Three motor leads run along the top of each arm of a racing drone, and they need a cover that protects them from gates and stops a tug from reaching the motor's winding.

Measure from the motor's axis, inward along the arm. The arm is 6 mm wide and flat on top, but for a groove 3.6 wide along its middle from 11.5 to 44.5. The leads are 1.4 mm thick and lie side by side at 1.65 pitch, centred 1.8 above the arm. From 7 to 13 each has a splice sleeve 1.65 thick. A common outer sleeve ends at 10.8, and the leads run straight until about 52.5. Propeller blades pass 15 mm above the arm.

It should be possible to change a cover without unsoldering anything. Yearly need: 12,000.

The same section serves the whole length, so this is an extruded PVC profile sawn to 41.5 mm. It starts at 11, just clear of the outer sleeve, and ends at 52.5, where the leads begin to turn.

The channel inside is 4.95 wide, for three leads at their pitch, and 1.61 high. That is 0.04 less than a splice sleeve, so the first 2 mm of the cover pinch the two outer sleeves. The plain leads have play in the rest.

A slit 2 mm wide opens the channel downward. Leads and sleeves pass it one at a time, so a cover comes off with both ends soldered.

The slit also leaves the middle sleeve with nothing under it, so with the pinch alone a tug on the middle lead would reach the winding. The outer two may slip as well, since an extruded channel varies by more than 0.04. All three leads are therefore also bonded to the arm itself, by a bead of neutral-cure silicone about 3 mm long right at the cover's inner end. It fills the 1.1 mm under the leads and closes over them. Each lead has π x 1.4 x 3 = 13 mm² in the bead, which at a cautious 0.5 MPa holds 6.6 N, four times the weight of the whole drone with its battery. To change a cover, the bead is first cut flat along the arm, clear of the leads. A nylon thread drawn between the leads then parts them, so that they can pass the slit one at a time. The new cover gets a new bead, which cures for a day before the next flight.

The outside is 6.6 wide and 3.6 high, which leaves about 1 mm over the leads and 0.8 beside them. The upper edges are rounded to 1.6 so that gates slide off. On each side of the slit a foot rests on the arm's 1.2 mm rail beside the groove, where adhesive tape holds it.

The part in CadQuery (millimetres):

```python
"""Wire cover. x runs inward along the arm from the cover's outer end, which lies 11 from the motor's axis; z = 0 is the top of the arm."""

import cadquery as cq

PUSH_FIT = 0.04  # by which the channel is lower than a splice sleeve; a silicone bead at the inner end holds the leads against a tug
SPLICE_D = 1.65
COVER_L = 41.5
COVER_W = 6.6
COVER_H = 3.6
COVER_EDGE = 1.6
COVER_SLIT = 2

channel = (
    cq.Workplane("XY", origin=(0, 0, COVER_H / 2))
    .box(COVER_L, 3 * SPLICE_D, SPLICE_D - PUSH_FIT, centered=(False, True, True))
    .edges("|X")
    .fillet(0.6)
)
slit = cq.Workplane("XY").box(COVER_L, COVER_SLIT, COVER_H / 2, centered=(False, True, False))

cover = (
    cq.Workplane("XY")
    .box(COVER_L, COVER_W, COVER_H, centered=(False, True, False))
    .edges("|X and >Z")
    .fillet(COVER_EDGE)
    .edges("|X and <Z")
    .fillet(0.4)
    .cut(channel)
    .cut(slit)
)

result = cover
```
